Background: a camera head is focused by turning an upright screw with a 1 mm pitch. This part shows how far it has turned, and keeps the screw from dropping.

Requirements:
- It sits on the screw's plain shank, 7.96 mm in diameter, which has a flat 3.2 mm from the axis.
- Below it is the flange of a bush, 15 mm across. The head's weight, up to 30 N, hangs on the screw and must pass through this part to that flange.
- A separate knob starts 22.5 mm above its lower face.
- A flat bar passes 24 mm in front of the axis.
- An index dot lies on the block below, 16.5 mm from the axis.
- The operator must read steps of 0.05 mm.
- 20 a year.

One turn is 1 mm, so steps of 0.05 mm need 20 ticks. On a rim of 29 mm they stand 4.6 mm apart, easy to read, and the rim ends 2 mm short of the index dot's middle. It also clears the bar in front by 9.5 mm.

The ticks are grooves 1 mm wide, cut 2.5 mm up from the lower edge, right beside the dot.

I turn the dial from 6061-T6 and ream its 8 mm bore in the same chucking, so the lower face runs true on the bush. That face carries the head's 30 N. An M4 set screw, 12 mm up, presses on the shank's flat and passes on both weight and turning.

The height is 22 mm, which leaves 0.5 mm under the knob. The top edge is bevelled. Black anodising protects the rim from handling.

The part in CadQuery (millimetres):

```python
"""Focus dial."""

import cadquery as cq

SPINDLE_D = 8
DIAL_D = 29
DIAL_H = 22
DIAL_TICKS = 20
TICK_L = 2.5
HUB_SCREW_Z = 12


def make_focus_dial():
    return (
        cq.Workplane("XY")
        .circle(DIAL_D / 2)
        .extrude(DIAL_H)
        .faces(">Z")
        .edges()
        .chamfer(2)
        .faces(">Z")
        .workplane()
        .hole(SPINDLE_D)
        .copyWorkplane(cq.Workplane("XY"))
        .polarArray(DIAL_D / 2, 0, 360, DIAL_TICKS)  # 0.05 mm a tick
        .circle(1 / 2)
        .cutBlind(TICK_L)
        .copyWorkplane(cq.Workplane("XZ", origin=(0, 0, HUB_SCREW_Z)))
        .circle(4 / 2)
        .cutBlind(DIAL_D)
    )


result = make_focus_dial()
```
